- Middle stage of a telescopic fork.
- Datum: middle of lower rear edge; x right, y forward, z up.
- Room: 620 × 159 × 48.
- Outside: fixed 22 mm rollers, z 24.5, tips x ±64.3; side pads z 19.
- Inside: rails x ±23.5–46.5, above z 12.5. M6 roller studs z 28.5, y 13/68/150/230/320/408/470/528/587; M8 guide screws y 424/446/549/571.
- Rack below: 14 wide, x −33, from y 54; M5 y 84/204/324/444/564, dowel 384.
- Chains: x ±15.5, lower runs z 4.3; 25.5 mm pulleys z 17.5, y 46 left, 580 right. Brackets: x 0, M5 y 71/93/533/555, dowels 100.5/525.5.
- Chain pins need access from above, y 150/448.
- Stops: M5 x 40, y 130.5/154.5, dowel 142.5; M5 x 0, y 500/514.
- Flag: M4 x −66.5, y 178/202.
- Rear: M3 x ±54, z 5/41; M5 x ±71, z 5.
- Bending 130 N m. Yearly: 120.

Rollers run on this slide from outside, and it carries another set inside. Both must stay parallel, so it is one piece: a trough 600 × 157 × 46.5 mm, milled from 42CrMo4. The outer tracks are hardened and ground, then the slide is nickel plated.

Each track is 22.1 mm high, 0.1 mm more than its rollers, with 45° lead-ins at both ends. The last 1.5 mm of its flanks, next to the bottom, stays as milled, so the grinding wheel needn't reach the corner.

The trough is 96 mm wide and has an 11 mm floor. Grooves 7.8 mm deep under it hide the chains' lower runs. Windows let the pulleys through, and two more of 45 × 40 mm open the chain pins.

Between trough and track stands a 13.5 mm web. Pockets 6.5 mm deep keep the inner rollers' nuts from turning and leave 7 mm to clamp on.

Strength is ample: 130 N m on about 640,000 mm⁴ gives under 10 MPa.

CAD program (build123d, mm):

```python
"""Middle slide. One milled trough, with a roller track in each outer face. The origin is the middle of its lower rear edge.

The edges of both ends, of the tracks' lips and of the chain grooves are broken 0.3 on the mill."""

import math
from collections import namedtuple
from build123d import *

LENGTH = 600  # base and middle slide
HOME, FULL = -30, 345  # working ends of the middle slide on the base; the top slide's stroke is 750
OVERRUN, ABSORBER_STROKE = 5, 12  # past each working end: free travel, then a shock absorber
TRAVEL = (HOME - OVERRUN - ABSORBER_STROKE, FULL + OVERRUN + ABSORBER_STROKE)
TOP_TRAVEL = (TRAVEL[0] - 2, TRAVEL[1] + 2)  # the top slide meets its own stop only if a chain is off
UPPER_COVER_Z = 132
UPPER_COVER_PITCH = (108, 36)
MIDDLE_Z, MIDDLE_W, MIDDLE_H, MIDDLE_BEVEL, MIDDLE_EDGE = 109, 157, 46.5, 4, 1.2
TROUGH_W, TROUGH_FLOOR = 96, 11
TRACK_PLAY = 0.1  # between a roller and its track
ROOT_R = 1  # in the corners of the trough and of the hardened tracks
TRACK_STOCK, ROOT_LAND = 0.25, 1.5  # ground off each flank of a track, which stays as milled so far from its bottom
LOWER_ROLLER_D, LOWER_ROLLER_Z, GROOVE_X, GROOVE_FLARE = 22, 133.5, 61.5, 3
UPPER_ROLLER_Z = 137.5
UPPER_ROLLER_YS = (13, 68, 150, 230, 320, 408, 470, 528, 587)
NUT_TRAP, NUT_TRAP_DEPTH, NUT_TRAP_R = (14, 10.2), 6.5, 3.5  # keeps an upper roller's nut from turning
LOCK_X, LOCK_Z = 71, 114  # tapped holes for two discs that keep the slide from running out while the base's rear cover is off
SPARE_HOLE_Y = 43  # a pair of open tapped holes in each side of the trough
GUIDE_PITCH = 22
UPPER_GUIDE_YS = (435, 560)
PLATE_Y = 52
PLATE_L = 595
LANE_X = 15.5
PULLEY_Y = 46
FRONT_PULLEY_Y = LENGTH - 20
BRACKET_SCREW_YS, BRACKET_DOWEL_Y = (25, 47), 54.5  # from the pulley's axis
CHAIN_GROOVE_W, CHAIN_GROOVE_DEPTH, PULLEY_WINDOW = 13, 7.8, (14, 32.5)  # the window's end keeps the chain on its pulley, and clears plates up to 6 high
ANCHOR_Y = 448
SERVICE_Y, SERVICE_WINDOW = 150, (45, 40)  # a window in the trough's floor that opens the anchor's pins near full reach
GEAR_W = 14
RACK_X = -33
RACK_Y = 54
RACK_SEAT = 2
RACK_SCREW_YS, RACK_DOWEL_Y = (30, 150, 270, 390, 510), 330  # its seat lines the rack up, and one dowel takes the thrust
DOG_X = 40
DOG_PITCH = 24
DOG_Y = (LENGTH - HOME - FULL) / 2
ABSORBER_D = 14
STOP_PITCH = 14
STOP_Y = PLATE_Y + (PLATE_L + sum(TOP_TRAVEL)) / 2
FLAG_X = -60
FLAG_Y = 190
FLAG_PITCH = 24
FLAG_SCREW_X = FLAG_X - 6.5
Metric = namedtuple("Metric", "pitch clear bore cone")
METRIC = {3: Metric(0.5, 3.4, 6.5, 6.72), 4: Metric(0.7, 4.5, 8, 8.96), 5: Metric(0.8, 5.5, 10, 11.2), 6: Metric(1, 6.6, 11, 13.44), 8: Metric(1.25, 9, 15, 17.92)}
METRIC[ABSORBER_D] = Metric(1.5, None, None, None)  # the shock absorbers' fine thread
Holes = namedtuple("Holes", "kind size points way depth through sink", defaults=(False, 0))
MOUTH = 0.4  # lead-in chamfer of tapped and reamed holes
DOWEL_PRESS = 0.02
POINT = math.tan(math.radians(20))  # of a 140 degree drill
UP = (0, 0, 1)
DOWN = (0, 0, -1)
FORE = (0, 1, 0)
BASED = (Align.CENTER, Align.CENTER, Align.MIN)
SIDES = (-1, 1)


def pilot_of(holes):
    """Diameter and depth of the drill that goes ahead of a tap or reamer."""
    if holes.kind == "tapped":
        pitch = METRIC[holes.size].pitch
        return holes.size - pitch, holes.depth + 1.5 * pitch + 0.1
    return round(holes.size - 0.2, 1), holes.depth + 0.6


def cut_holes(groups):
    for holes in groups:
        cleared = holes.kind in ("countersunk", "counterbored")
        r = (METRIC[holes.size].clear if cleared else holes.size) / 2
        with Locations(*[Plane(origin=point, z_dir=holes.way) for point in holes.points]):
            Cylinder(r, holes.depth, align=BASED, mode=Mode.SUBTRACT)
            if holes.kind == "counterbored":
                Cylinder(METRIC[holes.size].bore / 2, holes.sink, align=BASED, mode=Mode.SUBTRACT)
            elif holes.kind != "plain" or holes.sink:
                mouth = METRIC[holes.size].cone / 2 + holes.sink if cleared else r + (holes.sink or MOUTH)
                Cone(mouth, r, mouth - r, align=BASED, mode=Mode.SUBTRACT)
            if not holes.through and holes.kind != "flat-bottomed":
                d, depth = pilot_of(holes)
                Cylinder(d / 2, depth, align=BASED, mode=Mode.SUBTRACT)
                with Locations((0, 0, depth)):
                    Cone(d / 2, 0, d / 2 * POINT, align=BASED, mode=Mode.SUBTRACT)


def both(half):
    return (-half, half)


def pairs(centres, pitch):
    return [centre + side * pitch / 2 for centre in centres for side in SIDES]


def cut_track(floor_x, mouth_x, centre_z, height):
    """Takes a roller track, open toward +x, out of a section."""
    depth, at_floor = mouth_x - floor_x + ROOT_R, (Align.MIN, Align.CENTER)
    with BuildSketch(mode=Mode.PRIVATE) as track:
        with Locations((floor_x, centre_z)):
            RectangleRounded(depth, height - 2 * TRACK_STOCK, ROOT_R, align=at_floor)
        with Locations((floor_x + ROOT_LAND, centre_z)):
            Rectangle(depth, height, align=at_floor)
    add(track.sketch, mode=Mode.SUBTRACT)


def cut_flares(floor_x, mouth_x, centre_z, height, flare, length, corner=0):
    """45 degree lead-ins for the rollers at both ends of a track; a lip stays at the track's mouth."""
    out, rise = math.copysign(1, mouth_x - floor_x), flare / 2**0.5
    for end_y, inward in ((0, 1), (length, -1)):
        for flank in SIDES:
            across = Vector(0, inward, flank).normalized()
            plane = Plane(origin=(floor_x, end_y, centre_z + flank * height / 2), x_dir=(out, 0, 0), z_dir=Vector(out, 0, 0).cross(across))
            width = abs(mouth_x - floor_x)
            with BuildSketch(plane, mode=Mode.PRIVATE) as lead_in:
                Polygon((0, -1), (width + 1, -1), (width - rise, rise), (0, rise), align=None)
                if corner:
                    fillet(lead_in.vertices().group_by(Axis.X)[0].sort_by(Axis.Y)[-1], corner)
            extrude(lead_in.sketch, amount=flare + 2, both=True, mode=Mode.SUBTRACT)


UPPER_COVER_SCREWS = [(x, z) for x in both(UPPER_COVER_PITCH[0] / 2) for z in both(UPPER_COVER_PITCH[1] / 2)]
GROOVE_H = LOWER_ROLLER_D + TRACK_PLAY
GROOVE_Z = LOWER_ROLLER_Z - MIDDLE_Z
WEB_T, NUT_SEAT_X = GROOVE_X - TROUGH_W / 2, GROOVE_X - NUT_TRAP_DEPTH
PULLEYS = ((-1, PULLEY_Y), (1, FRONT_PULLEY_Y))  # side of the lane, and place along the slide
PULLEY_WINDOW_R, SERVICE_WINDOW_R = 3.5, 5.5
SERVICE_WINDOW_YS = (SERVICE_Y, ANCHOR_Y)  # the second lies over the anchor while the fork is put together
RACK_SEAT_W, RACK_SEAT_RUNOUT, RACK_SEAT_R = GEAR_W + 0.1, 7, 5.5
BRACKET_SCREWS = [y - side * reach for side, y in PULLEYS for reach in BRACKET_SCREW_YS]
BRACKET_DOWELS = [y - side * BRACKET_DOWEL_Y for side, y in PULLEYS]
MIDDLE_HOLES = [
    *[Holes("reamed", 6, [(side * NUT_SEAT_X, y, UPPER_ROLLER_Z - MIDDLE_Z) for y in UPPER_ROLLER_YS], (-side, 0, 0), WEB_T - NUT_TRAP_DEPTH, True) for side in SIDES],
    *[Holes("tapped", 8, [(side * GROOVE_X, y, UPPER_ROLLER_Z - MIDDLE_Z) for y in pairs(UPPER_GUIDE_YS, GUIDE_PITCH)], (-side, 0, 0), WEB_T, True) for side in SIDES],
    Holes("countersunk", 5, [(RACK_X, RACK_Y + y, TROUGH_FLOOR) for y in RACK_SCREW_YS], DOWN, TROUGH_FLOOR - RACK_SEAT, True),
    Holes("reamed", 5 - DOWEL_PRESS, [(RACK_X, RACK_Y + RACK_DOWEL_Y, RACK_SEAT)], UP, TROUGH_FLOOR - RACK_SEAT, True),
    Holes("tapped", 5, [(0, y, 0) for y in BRACKET_SCREWS] + [(DOG_X, y, 0) for y in pairs([DOG_Y], DOG_PITCH)], UP, TROUGH_FLOOR, True),
    Holes("reamed", 5 - DOWEL_PRESS, [(0, y, 0) for y in BRACKET_DOWELS] + [(DOG_X, DOG_Y, 0)], UP, TROUGH_FLOOR, True),
    Holes("countersunk", 5, [(0, y, 0) for y in pairs([STOP_Y], STOP_PITCH)], UP, TROUGH_FLOOR, True),
    Holes("tapped", 4, [(FLAG_SCREW_X, y, 0) for y in pairs([FLAG_Y], FLAG_PITCH)], UP, 8),
    *[Holes("tapped", 6, [(side * GROOVE_X, y, UPPER_ROLLER_Z - MIDDLE_Z) for y in pairs([SPARE_HOLE_Y], GUIDE_PITCH)], (-side, 0, 0), WEB_T, True) for side in SIDES],
    Holes("tapped", 3, [(x, 0, UPPER_COVER_Z + z - MIDDLE_Z) for x, z in UPPER_COVER_SCREWS], FORE, 6),
    Holes("tapped", 5, [(x, 0, LOCK_Z - MIDDLE_Z) for x in both(LOCK_X)], FORE, 14, False, 0.6),
]

outer, inner = MIDDLE_W / 2, TROUGH_W / 2
with BuildPart() as slide:
    with BuildSketch(Plane.XZ) as section:
        Polygon((0, 0), (outer - MIDDLE_EDGE, 0), (outer, MIDDLE_EDGE), (outer, MIDDLE_H - MIDDLE_BEVEL), (outer - MIDDLE_BEVEL, MIDDLE_H),
                (inner + MIDDLE_EDGE, MIDDLE_H), (inner, MIDDLE_H - MIDDLE_EDGE), (inner, TROUGH_FLOOR), (0, TROUGH_FLOOR), align=None)
        fillet(section.vertices().sort_by_distance((inner, TROUGH_FLOOR, 0))[0], ROOT_R)
        cut_track(GROOVE_X, outer, GROOVE_Z, GROOVE_H)
        with Locations((LANE_X, 0)):  # the chains' lower runs lie in these grooves
            Rectangle(CHAIN_GROOVE_W, CHAIN_GROOVE_DEPTH, align=(Align.CENTER, Align.MIN), mode=Mode.SUBTRACT)
        mirror(about=Plane.YZ)
    extrude(amount=LENGTH, dir=FORE)
    with BuildSketch():
        with Locations(*[(side * LANE_X, y) for side, y in PULLEYS]):
            RectangleRounded(*PULLEY_WINDOW, PULLEY_WINDOW_R)
        with Locations(*[(0, y) for y in SERVICE_WINDOW_YS]):
            RectangleRounded(*SERVICE_WINDOW, SERVICE_WINDOW_R)
    extrude(amount=TROUGH_FLOOR, mode=Mode.SUBTRACT)
    with BuildSketch():
        with Locations((RACK_X, RACK_Y - RACK_SEAT_RUNOUT)):
            RectangleRounded(RACK_SEAT_W, LENGTH, RACK_SEAT_R, align=(Align.CENTER, Align.MIN))
    extrude(amount=RACK_SEAT, mode=Mode.SUBTRACT)
    for side in SIDES:
        cut_flares(side * GROOVE_X, side * outer, GROOVE_Z, GROOVE_H, GROOVE_FLARE, LENGTH)
        with BuildSketch(Plane.YZ.offset(side * NUT_SEAT_X)):
            with Locations(*[(y, UPPER_ROLLER_Z - MIDDLE_Z) for y in UPPER_ROLLER_YS]):
                RectangleRounded(*NUT_TRAP, NUT_TRAP_R)
        extrude(amount=side * NUT_TRAP_DEPTH, mode=Mode.SUBTRACT)
    cut_holes(MIDDLE_HOLES)

result = slide.part
```
